The forearm of a plate-handling robot is turned without end by this shaft, driven through a 6 mm GT3 belt from a 20-tooth pulley at 3.3:1, with up to 0.42 N m x 9.9 = 4.2 N m. With the joint's axis and the underside of its crossed roller bearing (20 x 36 x 8 mm) as zero, the belt's middle is at +14 mm; a collar below has a 20.04 mm socket 2.2 mm deep and four M2.5 threads at 7.25 mm radius, and clamps the bearing's inner ring; an 8.5 mm slip ring capsule hangs on the axis down to +4.5 mm, and its rotor turns with the shaft in a 7 mm silicone sleeve, 5 mm long, below that. A 5 x 3 mm magnet passes a sensor at 20 mm radius, the wheel's room is 68 mm across from +9.5 to +18.5 mm; 150 a year.

At 3.3:1 a 20-tooth pulley needs a wheel of 66 teeth. Wheel and shaft are one piece, so the teeth run true to the bearing and nothing can slip between them. It is turned from 6061 aluminium, the grooves are milled, and it is anodised.

The 20 mm journal ends in a 25 mm shoulder that presses on the bearing's inner ring. Its lower end stands 2 mm out of the bearing and centres in the collar. The socket is 0.2 mm deeper, so the four screws close on the ring and not on the shaft's end. Their heads lie in a recess 3 mm deep, below the wheel's face, because only 1 mm is free above it.

The bore narrows from 9.2 mm at the capsule to 6.8 mm, which squeezes the 7 mm sleeve so that it turns the rotor. A flange 0.5 mm thick under the teeth keeps the belt from creeping down. The magnet sits flush in a 5.2 mm seat.

CAD program (FreeCAD, mm):

```python
"""Elbow shaft."""

import math
import FreeCAD as App
import Part
from FreeCAD import Vector

PITCH = 3
CORD = 0.38
FLANK = 10
FACE = 7
GROOVES = {"GT3": (1.7, 1.14, 0.25)}
ELBOW_DRIVE = (20, 66, 128)
ELBOW_HOME_R = 20
MAGNET_H = 3
MAGNET_SEAT = 5.2
BEARING_BORE = 20
BEARING_H = 8
HUB_D = 25
ELBOW_TEETH_Z = 10.5
ELBOW_SEAT = 14.5
ELBOW_RING_Z = 21.5
CAPSULE_L = 17
SHAFT_BORE = 6.8
FLANGE_T = 0.5
Z = Vector(0, 0, 1)


def polar(r, *angles):
    return [(r * math.cos(math.radians(a)), r * math.sin(math.radians(a))) for a in angles]


def tip_r(teeth):
    return teeth * PITCH / math.tau - CORD


WHEEL_HOLES = polar(7.25, 0, 90, 180, 270)


def holes(points, d, start, end):
    return [Part.makeCylinder(d / 2, end - start, Vector(x, y, start)) for x, y in points]


def turned(section):
    """Revolves (r, z) points about z."""
    points = [Vector(r, 0, z) for r, z in section]
    return Part.Face(Part.makePolygon(points + points[:1])).revolve(Vector(), Z, 360)


def belt_groove(teeth, profile):
    """One groove and the land after it: round root, flared flanks, rounded tips."""
    width, depth, tip = GROOVES[profile]
    r, rim = width / 2, tip_r(teeth)
    sin, cos = math.sin(math.radians(FLANK)), math.cos(math.radians(FLANK))
    along, across = Vector(cos, sin, 0), Vector(-sin, cos, 0)
    root = Vector(rim - depth + r, 0, 0)

    # The tip's circle touches the flank and the rim from inside the tooth
    run = math.sqrt((rim - tip) ** 2 - (r + tip - root.x * sin) ** 2) - root.x * cos
    centre = root + across * (r + tip) + along * run
    radial = Vector(centre).normalize()
    upper = [
        root + across * r,
        root + across * r + along * run,
        centre + (radial - across).normalize() * tip,
        centre + radial * tip,
    ]
    lower = [Vector(p.x, -p.y, 0) for p in upper]
    following = App.Rotation(Z, 360 / teeth).multVec(lower[3])

    return [
        Part.Arc(lower[3], lower[2], lower[1]).toShape(),
        Part.LineSegment(lower[1], lower[0]).toShape(),
        Part.Arc(lower[0], root - Vector(r, 0, 0), upper[0]).toShape(),
        Part.LineSegment(upper[0], upper[1]).toShape(),
        Part.Arc(upper[1], upper[2], upper[3]).toShape(),
        Part.Arc(upper[3], Vector(*polar(rim, 180 / teeth)[0], 0), following).toShape(),
    ]


def belt_grooves(teeth, z, profile):
    """The ring to cut away round the teeth."""
    groove = belt_groove(teeth, profile)
    outline = Part.Wire([edge.rotated(Vector(), Z, 360 * k / teeth) for k in range(teeth) for edge in groove])
    wheel = Part.Face(outline).extrude(Vector(0, 0, FACE))
    ring = Part.makeCylinder(tip_r(teeth) + 2, FACE).cut(wheel)
    return ring.translated(Vector(0, 0, z))


def shaft_section(teeth, low, seat, ring, flange):
    """A hollow shaft with the blank of its toothed wheel: journal, shoulder, flange, recess for the screws, room for the slip ring."""
    r, bore, rim, floor = BEARING_BORE / 2, SHAFT_BORE / 2, tip_r(teeth), ring - CAPSULE_L - 1
    return [
        (bore, -2), (r - 0.4, -2), (r, -1.6), (r, BEARING_H),
        (HUB_D / 2, BEARING_H), (HUB_D / 2, low - flange),
        (rim + 1.5, low - flange), (rim + 1.5, low + FACE),
        (10.5, low + FACE), (10.5, seat), (4.6, seat), (4.6, floor), (bore, floor),
    ]


ELBOW_SHAFT = shaft_section(ELBOW_DRIVE[1], ELBOW_TEETH_Z, ELBOW_SEAT, ELBOW_RING_Z, FLANGE_T)

shaft = turned(ELBOW_SHAFT)
shaft = shaft.cut(belt_grooves(ELBOW_DRIVE[1], ELBOW_TEETH_Z, "GT3"))
shaft = shaft.cut(holes(WHEEL_HOLES, 2.7, -2, ELBOW_SEAT))
shaft = shaft.cut(holes([(-ELBOW_HOME_R, 0)], MAGNET_SEAT, ELBOW_TEETH_Z + FACE - MAGNET_H, ELBOW_RING_Z))

result = shaft
Part.show(result)
```
